A pool cleaner's debris tray must hold suction while it runs, yet empty itself within seconds when lifted out. At each end of the tray, a flap under the floor does both, with no spring or linkage. Datum: the middle of that end's drain windows.

- Windows: five in a row, each 14 mm long and 17 mm wide, at 20 mm pitch across the robot.
- Fixing points: two spigots, 5.4 mm across and 0.85 mm high, 15 mm toward the robot's middle and 30 mm to each side. Each takes a screw with a 9 mm washer.
- Running: 3 kPa of suction holds the flap up against the floor.
- Lifted: about 50 mm of water stands over the windows, and should open the flap by some 30°.
- The pool's floor is 14 mm below.
- Chlorinated water, 60,000 flaps a year.

The water's weight does nearly all the opening: 0.5 kPa on 5 × 14 × 17 = 1,190 mm² is 0.6 N. The flap must be limp enough to yield to that, so it is plain EPDM sheet, which also stands chlorine.

At 1 mm thick and 102 mm wide, with a stiffness of about 5 N/mm², it bends by 0.6 × 10.5² / (2 × 5 × 8.5) = 0.78 rad, or about 45°, which is more than the 30° needed. The lever of 10.5 mm runs from the washers' edge to the windows' middle. At 2 mm it would be eight times stiffer and open by under 6°.

The sheet is 32 x 102 mm. It overlaps the windows by 3.5 mm at the free edge and 2.5 mm at the sides, enough for the suction to seal it.

Two 5.6 mm holes fit round the spigots. As these are 0.15 mm lower than the sheet is thick, the washers nip the rubber lightly and can't crush it. With one thickness and one outline, a steel-rule die cuts it in one stroke.

CAD program (build123d, mm):

```python
"""Drain flap. The pump sucks it shut against the floor; in the air, the water in the tray bends it open.

The origin is the middle of the sheet's lower face, 5.5 mm from the windows' middle toward the robot's; +X runs to the free edge.
DRAIN_FLAP_X and DRAIN_SCREW_X count from the robot's middle.
"""

from build123d import *

DRAIN_FLAP_X = 136.5
DRAIN_FLAP = (32, 102, 1)
DRAIN_SCREW_X = 127
DRAIN_SCREW_Y = 30
DRAIN_SPIGOT = (5.4, 0.85)
CUT = Mode.SUBTRACT


def sheet(long, wide, thick, r, holes=()):
    """A die-cut rectangle about the origin, with round holes (x, y, d)."""
    with BuildPart() as cut:
        with BuildSketch():
            RectangleRounded(long, wide, r)
            for x, y, d in holes:
                with Locations((x, y)):
                    Circle(d / 2, mode=CUT)
        extrude(amount=thick)
    return cut.part


def drain_flap_holes():
    return [(DRAIN_SCREW_X - DRAIN_FLAP_X, y, DRAIN_SPIGOT[0] + 0.2) for y in (DRAIN_SCREW_Y, -DRAIN_SCREW_Y)]


result = sheet(*DRAIN_FLAP, 3, drain_flap_holes())
```
